Seal the joint between a small metal plate and the top of a robot's forearm. The plate carries the user's signal socket and comes off now and then for repairs.

- Plate: 48 mm square, corner radius 5 mm, with a screw at each corner of a 38 mm square.
- A metal ring, 4.5 mm outside and 1 mm high, stands round each screw and fixes the gap at 1 mm.
- Forearm: flat milled floor with an 18 mm hole in the middle. The socket's 16 mm body passes through it.
- The screws are M3, and the plate must stay flat. Their threads pass through the 6 mm floor into the forearm's dry inside, and are sealed with medium threadlocker.
- Coolant, oil mist and short immersion, IP67.
- Quantity: 800 a year.

Small screws and a thin plate cannot squeeze solid rubber evenly, so I use closed-cell nitrile foam. It yields under little force, takes up no water and stands oil. The free thickness is 1.5 mm. In the 1 mm gap it is squeezed by a third, and the metal rings stop it from being crushed further.

The outline is the plate's own, 48 mm square with 5 mm corners. Four 4.5 mm holes fit round the rings and hold the gasket in place while the plate goes on. The middle hole is 30 mm, well clear of the socket, and leaves a band 9 mm wide at its narrowest between wet and dry. That holds only while the screws' threads are sealed: water can creep in under a screw's head, or across the 2.75 mm of foam outside its hole, and the thread leads on into the forearm. So the screws need fresh threadlocker each time the plate goes back on.

A steel-rule die cuts outline and holes in one stroke, which suits soft sheet and costs little to make for 800 a year.

CAD program (OpenSCAD, mm):

```openscad
// Port gasket.

$fn = 96;

FOAM = 1.5;
LIMITER = 4.5;  // the outside diameter of the metal rings that set the gap and carry the M3 screws' load
PORT_SIZE = 48;
PORT_PITCH = 38;
PORT_BORE = 30;

PORT_SCREWS = [for (p = [[1, 1], [-1, 1], [-1, -1], [1, -1]]) p * PORT_PITCH / 2];

module port_outline() {
    hull()
        for (p = PORT_SCREWS)
            translate(p)
                circle(d = PORT_SIZE - PORT_PITCH);
}

linear_extrude(height = FOAM)
    difference() {
        port_outline();
        for (p = PORT_SCREWS)
            translate(p)
                circle(d = LIMITER);
        circle(d = PORT_BORE);
    }
```
